- Centres the upper part of a film roll's cardboard core on a fixed vertical steel pin, and turns with the roll.
- Datum: the cone's lower end. There a tube enters from below: 30 mm in diameter over 25 mm, then a 32 mm shoulder that stops at the datum. Tube and cone must hold together without play.
- The pin is 20 mm in diameter. A retaining ring on it has its lower face 60.5 mm above the datum.
- The core has a 76 mm bore. A 20 kg roll is lowered over the cone by hand, from above and often off centre.
- Side load about 50 N, up to 130 rpm, no lubricant.
- Paper dust, room temperature.
- Needed: 300 a year.

This piece is both a guide for a heavy roll and a plain bearing on the pin. Acetal does both dry, and does not cut the cardboard. It is turned from rod.

The lower 28 mm are cylindrical at 75.4 mm, which leaves the core 0.3 mm a side: close enough to centre it, loose enough to lift off. Above that the cone narrows to 39.4 mm at the top, at about 29 degrees to the axis. A core set down up to 18 mm off centre therefore slides into place.

The bore has two steps. The lower one is 29.91 mm by 25 mm deep and presses on the 30 mm tube end. The upper one is 20.3 mm and runs on the pin over 35 mm. At 50 N its pressure is 50/(20 x 35) = 0.07 MPa, so wear will be slow.

The height is 60 mm, 0.5 mm short of the retaining ring, so the cone turns freely but cannot climb.

CAD program (OpenSCAD, mm):

```openscad
// Upper cone.

$fn = 180;

CORE_D = 76;
ROLL_PIN_D = 20;

SPOOL_D = 30;
SPOOL_SEAT = 25;
CONE_L = 60;

radius = CORE_D / 2 - 0.3;
seat_r = (SPOOL_D - 0.09) / 2;
pin_r = (ROLL_PIN_D + 0.3) / 2;
chamfer = 0.5;

rotate_extrude()
    polygon([
        // outside
        [radius - 1, 0],
        [radius, 1],
        [radius, CONE_L - 32],
        [radius - 18, CONE_L],
        // bore, from the top down
        [pin_r + chamfer, CONE_L],
        [pin_r, CONE_L - chamfer],
        [pin_r, SPOOL_SEAT],
        [seat_r, SPOOL_SEAT],
        [seat_r, chamfer],
        [seat_r + chamfer, 0]
    ]);
```
